A battery tray hangs between two round rails under a drone, and four of these hold it. Datum: rail axis. The rail is 16 mm across. The tray's underside lies 4 mm above the axis and its edge starts 15 mm to one side. One M4 screw comes down through the tray, 22 mm from the axis. Each must slide along the rail during assembly and be fixed at the end, once the bolted frame has drawn everything into place; a screwdriver or key reaches it from the outside, below the rail. In a gust the worst one carries about 200 N downward, and the water jet's recoil pushes each along the rail with about 13 N. Spray and detergent reach it. Volume: 1,200 a year.

Every feature but the holes and the slit runs straight through, so I extrude the section in 6063-T6 and saw off 22 mm lengths. At 1,200 a year that beats milling each one from bar.

The ring has a 16.1 mm bore, which slides on the rail, and a wall of about 3.5 mm. As extruded, a bore of this size can come out about 0.2 mm over or under, and the play is only 0.1 mm. So the die makes it 15.6 mm, and each sawn length is bored out to 16.1 mm before its slit is cut. Two lugs reach 19 mm below the axis. The 1.5 mm slit between them is sawn, and an M3 screw 14.5 mm below the axis draws them together at the end of assembly.

A ledge runs 30 mm to the side, with its top 4 mm above the axis, where the tray lies. It is 7 mm thick, and the M4 hole is threaded right through. The load acts 10.5 mm outside the ring: 200 N × 10.5 mm / 180 mm³ = 12 MPa. The ring's side stops 3.5 mm short of the tray's edge.

The part in build123d (millimetres):

```python
"""Tray clamp."""

from build123d import *

CLEAR = {3: 3.4, 4: 4.5, 5: 5.5, 6: 6.6, 8: 9}  # ISO 273 medium clearance holes
CLAMP_PLAY = 0.1
RING_SLIT = 1.5
RING_LUG = 5
TRAY_RAIL_D = 16
P_CLIP_L, P_CLIP_WALL, P_CLIP_TAIL, P_CLIP_SCREW, P_CLIP_TOP, P_CLIP_BOTTOM = 22, 3.5, 30, 22, 4, 3
P_CLIP_PINCH, P_CLIP_DROP = 14.5, 19  # the pinch screw and the end of its lugs, under the rail's axis
TOP = (Align.CENTER, Align.CENTER, Align.MAX)


def bore(d, point, way, depth):
    """A drilled hole from point along way."""
    return Solid.make_cylinder(d / 2, depth, Plane(origin=point, z_dir=way))


def tray_clamp_section():
    """The extruded section in YZ, but with the bore as finished, 0.5 mm wider than the die makes it: a ring, the tray's seat toward +y, and lugs below whose slit is sawn."""
    with BuildSketch(Plane.YZ) as section:
        Circle(TRAY_RAIL_D / 2 + P_CLIP_WALL)
        Polygon((0, -P_CLIP_BOTTOM), (P_CLIP_TAIL, -P_CLIP_BOTTOM), (P_CLIP_TAIL, P_CLIP_TOP), (0, P_CLIP_TOP), align=None)
        Rectangle(RING_SLIT + 2 * RING_LUG, P_CLIP_DROP, align=(Align.CENTER, Align.MAX))
        fillet([v for v in section.vertices() if v.X > 0 or v.Y < -1], 1)
        Circle((TRAY_RAIL_D + CLAMP_PLAY) / 2, mode=Mode.SUBTRACT)
    return section.sketch


with BuildPart() as clamp:
    extrude(tray_clamp_section(), amount=P_CLIP_L / 2, both=True)
    Box(P_CLIP_L, RING_SLIT, P_CLIP_DROP, align=TOP, mode=Mode.SUBTRACT)
    add([bore(d, (0, 0, -P_CLIP_PINCH), (0, way, 0), RING_SLIT / 2 + RING_LUG) for d, way in ((CLEAR[3], -1), (3, 1))], mode=Mode.SUBTRACT)
    with Locations((0, P_CLIP_SCREW)):
        Hole(4 / 2)

result = clamp.part
```
